- Seals the removable service panel of a safety cabinet's fan room. The room is under suction; room air must not leak in past the panel.
- Datum: the panel's centre, y across, s up the panel. The panel measures 1,233 x 408 mm and its back is to stand 2 mm from the faces it closes on. The hook at the lower edge sets that gap; at the screws the cabinet has nothing that does.
- Those faces: posts from y ±600 outward, a header up to s -181, and a lip from s 182 to 205.
- Window guides stand on the posts from y ±618 outward.
- M4 screws pass through at s 192 (seven, 170 mm apart, one at y 0) and at y ±608 (s -130, 0 and 130). They go into clinch nuts that open into the fan room, and are set in thread sealant. The lower edge is only hooked in.
- It comes off with the panel at each filter change and must seal again afterwards.
- 15 to 35 °C, 70% ethanol, fumigation. 300 a year.

A seal that is opened and closed again on painted, welded sheet must follow unevenness at low force. Soft foam does. It is 3 mm thick and squeezed to the 2 mm gap, which is 33%; it springs back when the panel comes off.

The ring is one piece, so no butt joint can leak, and it is glued to the panel to come off with it. At 300 a year I laser-cut it from sheet, which saves a cutting die more than 1.2 m long.

Its outside matches the panel, 1,233 x 408 mm, and so stays 1.5 mm clear of the guides. The inside is 1,200 x 362 mm. That gives bands of 16.5 mm on the posts and 23 mm above and below.

The 13 screw holes are 8 mm, to take a spacer round each screw. On the narrow side bands 4 mm of foam remains between each hole and the fan room, so the sealing line runs unbroken inside the screws. It doesn't close the way along their threads, because the nuts open into the fan room behind it. The thread sealant does that, and must be renewed each time the panel goes back.

Foam alone doesn't stop the screws at the 2 mm gap: tightened, they crush it around them well past 33% and bow the panel between them. So each hole holds a metal spacer 2 mm long, 8 mm outside and 4.5 mm inside, glued to the panel, and the screws tighten against that.

The model, in OpenSCAD:

```openscad
// Panel gasket.

$fn = 96;

CHAMBER = 600;
PANEL = [1233, 408];
BOTH = [-1, 1];
SPACER = 8;  // outside diameter of the 2 mm long spacers round the M4 screws
PANEL_HOLES = concat(
    [for (n = [-3:3]) [170 * n, 192]],
    [for (k = BOTH, n = [-1:1]) [k * 608, 130 * n]]
);
t = 3;
opening = [2 * CHAMBER, PANEL[1] - 46];

module rounded_rectangle(size, r) {
    offset(r = r)
        square([size[0] - 2 * r, size[1] - 2 * r], center = true);
}

linear_extrude(height = t)
    difference() {
        rounded_rectangle(PANEL, 4);
        rounded_rectangle(opening, 4);
        for (p = PANEL_HOLES)
            translate(p)
                circle(d = SPACER);
    }
```
